A solder needle sits on a round sleeve, 5.57 mm across. We need a holder that lets the sleeve slide and turn, and lets the setter aim it. The datum is the point where the sleeve's axis crosses the swivel axis at right angles. A steel link lies in front, with its back face 3.5 mm from that point. It has a recess on the swivel axis, 4 mm across and 1.85 mm deep. An M2 cap screw comes through the link from the front, and its end reaches to 3.3 mm from the datum. It must not touch the sleeve. An M2.5 × 4 cap screw from behind has to lock the sleeve. The wire pushes with a few newtons, and a hand may push on the sleeve with 50 N. We build 400 a year.

Aiming and sliding need separate locks, so that one setting doesn't disturb the other. A round post does both. It is turned from stainless steel 303, 7.5 mm across, and cross-drilled 5.6 mm for the sleeve. That leaves 0.95 mm of wall at each side of the bore.

The front shoulder is 3.5 mm from the sleeve's axis and bears on the link. A pilot of 3.97 mm, 1.7 mm long, centres it in the recess without reaching the bottom, so the M2 screw pulls the faces together. That screw has 1.9 mm of thread and ends 0.5 mm short of the sleeve.

The back ends 5.5 mm behind the axis, which gives the M2.5 lock screw 2.7 mm of thread before it meets the sleeve. A 0.5 mm chamfer breaks the rear edge.

The part in build123d (millimetres):

```python
"""Swivel holder."""

from build123d import *

BREAK = 0.3  # broken edges and small lead-ins
LEAD = 0.5  # chamfer on the rear edge
PLAY = 0.03  # off the shaft of a close sliding fit
POST_FACE = 3.5
PILOT_D = 4
PILOT_L = 1.7
SWIVEL_D, SWIVEL_BACK = 7.5, 5.5
SLEEVE_D = 5.6
LOW = (Align.CENTER, Align.CENTER, Align.MIN)
HIGH = (Align.CENTER, Align.CENTER, Align.MAX)
Y = Vector(0, 1, 0)


def on(point, outward):
    """The place of a hole or screw on a face that looks outward."""
    return Location(Plane(origin=point, z_dir=outward))


def section(*points):
    """The half section of a round piece, from diameters and heights."""
    with BuildSketch(Plane.XZ) as half:
        Polygon(*[(d / 2, z) for d, z in points], align=None)
    return half.sketch


d, end = PILOT_D - PLAY, POST_FACE + PILOT_L
with BuildPart() as holder:
    revolve(section((0, -SWIVEL_BACK), (SWIVEL_D - 2 * LEAD, -SWIVEL_BACK), (SWIVEL_D, LEAD - SWIVEL_BACK), (SWIVEL_D, POST_FACE), (d, POST_FACE), (d, end - BREAK), (d - 2 * BREAK, end), (0, end)), Axis.Z)
    with Locations(on((0, SWIVEL_D / 2, 0), Y)):
        Hole(SLEEVE_D / 2)
    Cylinder(2 / 2, end, align=LOW, mode=Mode.SUBTRACT)
    Cylinder(2.5 / 2, SWIVEL_BACK, align=HIGH, mode=Mode.SUBTRACT)

result = holder.part
```
